A wearable toy lies on top of the arm, held by two straps, and each strap needs a hanger under a beam. 100,000 hangers a year.

The beam is 7.8 mm square. Put the datum where a cross-shaped axle, 3.8 mm over arms 1.5 mm thick, passes sideways through its 4.0 mm hole. The strap hangs on two more such axles, which run along the beam 8 mm below the datum and 4 mm to either side of its middle plane. The strap itself fills the space from 4.1 mm ahead of the datum forwards, and from 4.2 mm below it downwards. To one side the next beam begins 12.1 mm from the middle plane.

In wear the strap pulls down with about 2 N. The axles must stay put, but a child pushes them in and out by thumb, with less than 50 N. Our slides pull only square to the press.

At 2 N strength is no issue; the axle fits and the room are. Two cheeks straddle the beam with 8.0 mm between them, and a foot below joins them and takes the strap's axles. The foot is 7.8 mm thick along the beam, so it stops 0.2 mm short of the strap. It lies 0.2 mm under the beam, which limits how far the fork can rock where the beam runs on past it.

The cheeks are 3.9 mm thick and 15.8 mm long, with 3 mm corners. Overall width is 15.8 mm, well clear of the next beam.

ABS is stiff enough and cheap to injection mould. A tight cross hole along its whole length would be too hard for a thumb. The holes therefore clear the axle by 0.1 mm, and only ribs 1.2 mm long in all bite, by 0.2 mm over the tips.

The mould parts across the foot, where core pins from both plates meet. Two straight slides core the cheeks. Pockets in the cheeks and a slot in the foot even out the walls.

The model, in build123d:

```python
"""Fork. Two cheeks that straddle a beam, on an axle through their middle; close under the beam, a foot with two cross holes along X.
The origin is the datum, Y is up and -X points ahead, to the strap."""

from build123d import *

PITCH = 8.0
PLAY = 0.2
WIDTH = PITCH - PLAY  # a beam's square section, and the width of a strip
DRAFT, HOLE_DRAFT = 1.0, 0.6
LEAD_IN = 0.3  # the chamfer at the mouths of holes and on the ends of axles
RIM = 1.1
EYE_D = 7.0
AXLE_D = 3.8
AXLE_ARM = 1.5
GRIP_FIT = 0.2  # interference over an axle's tips: only on ribs in hard pieces
GRIP_RIB_R, GRIP_RIB_LENGTH = 0.25, 1.2  # the ribs are short, so that a child can push an axle in and pull it out
SNUG_FIT, SLIP_FIT = 0.02, 0.1  # a strip lies lightly on an axle's flanks; a hard piece's walls stand clear of it
CHEEK, CHEEK_LENGTH, CHEEK_R, CHEEK_POCKET = 3.9, 2 * PITCH - PLAY, 3.0, 2.4
FOOT_RELIEF_D, FOOT_RELIEF, FOOT_SLOT, FOOT_SLOT_DEPTH = 5.0, 2.0, (5.0, 1.2), 4.9  # coring from the rear of a fork's foot


def cross_hole(soft=False):
    """The section of an axle's hole. A strip gives way itself; in a hard piece only the grip ribs do, and the wall is spared."""
    size, arm = (AXLE_D - GRIP_FIT, AXLE_ARM - SNUG_FIT) if soft else (AXLE_D + SLIP_FIT, AXLE_ARM + SLIP_FIT)
    with BuildSketch() as section:
        Rectangle(size, arm)
        Rectangle(arm, size)
    return section.sketch


def grip_ribs():
    """A short rib at the end of each arm of a hard cross hole along Z, with its middle at Z = 0."""
    with BuildPart() as ribs:
        with PolarLocations((AXLE_D - GRIP_FIT) / 2 + GRIP_RIB_R, 4):
            Cylinder(GRIP_RIB_R, GRIP_RIB_LENGTH)
    return ribs.part


def cross_mouth():
    """The chamfer round the mouth of a cross hole, from Z = 0 down."""
    with BuildPart() as room:
        for turn in (0, 90):
            with BuildSketch():
                Rectangle(AXLE_D - GRIP_FIT + 2 * LEAD_IN, AXLE_ARM + 2 * LEAD_IN, rotation=turn)
            extrude(amount=-LEAD_IN - PLAY, taper=45)
    return room.part


def both_faces(width):
    """The two faces of a piece that is so wide along Z, each with its Z outward."""
    return [Rot(turn, 0, 0) * Pos(0, 0, width / 2) for turn in (0, 180)]


def cheek_room():
    """The room in a fork's cheek, from its outer face at Z = 0 down: a cross hole in a ring, with a pocket before it and one behind.
    Each cheek has half of the ribs' length, at its inner face, where the core pin ends."""
    section, mouth, ribs = cross_hole(), cross_mouth(), grip_ribs()
    with BuildPart() as room:
        with BuildSketch():
            RectangleRounded(CHEEK_LENGTH - 2 * RIM, WIDTH - 2 * RIM, CHEEK_R - RIM)
            Circle(EYE_D / 2, mode=Mode.SUBTRACT)
        extrude(amount=-CHEEK_POCKET, taper=DRAFT)
        extrude(section, -CHEEK)
        add(mouth)
        with Locations((0, 0, -CHEEK)):
            add(ribs, mode=Mode.SUBTRACT)
    return room.part


section, mouth, ribs, room = cross_hole(), cross_mouth(), grip_ribs(), cheek_room()
front, rear = Plane.YZ.offset(-WIDTH / 2), Plane.YZ.offset(WIDTH / 2)
foot_holes = [(-PITCH, side * PITCH / 2) for side in (1, -1)]
with BuildPart() as part:
    with BuildSketch(Plane.YZ):
        with Locations((0, PITCH / 2 + CHEEK / 2), (0, -PITCH / 2 - CHEEK / 2)):
            Rectangle(WIDTH, CHEEK)
    extrude(amount=CHEEK_LENGTH / 2, both=True, taper=DRAFT)
    fillet(part.faces().filter_by(Plane.YZ).edges().filter_by(Axis.Z), CHEEK_R)
    with BuildSketch(Plane.YZ):
        with Locations((-PITCH / 2, 0)):
            Rectangle(PITCH + WIDTH, PITCH + 2 * CHEEK)
        Rectangle(PITCH + PLAY, PITCH, mode=Mode.SUBTRACT)
    extrude(amount=WIDTH / 2, both=True, taper=DRAFT)
    with Locations(*both_faces(PITCH + 2 * CHEEK)):
        add(room, mode=Mode.SUBTRACT)
    with BuildSketch(front):
        with Locations(*foot_holes):
            add(section)
    extrude(amount=WIDTH, mode=Mode.SUBTRACT)
    with Locations(*(front.location * Pos(*hole) * Rot(180, 0, 0) for hole in foot_holes)):
        add(mouth, mode=Mode.SUBTRACT)
    with Locations(*(rear.location * Pos(*hole, -FOOT_SLOT_DEPTH) for hole in foot_holes)):  # the ribs lie where the core pins meet
        add(ribs)
    with BuildSketch(rear):
        with Locations(*foot_holes):
            Circle(FOOT_RELIEF_D / 2)
    extrude(amount=-FOOT_RELIEF, taper=DRAFT, mode=Mode.SUBTRACT)
    with BuildSketch(rear):
        with Locations((-PITCH, 0)):
            Rectangle(*FOOT_SLOT)
    extrude(amount=-FOOT_SLOT_DEPTH, taper=HOLE_DRAFT, mode=Mode.SUBTRACT)

result = part.part
```
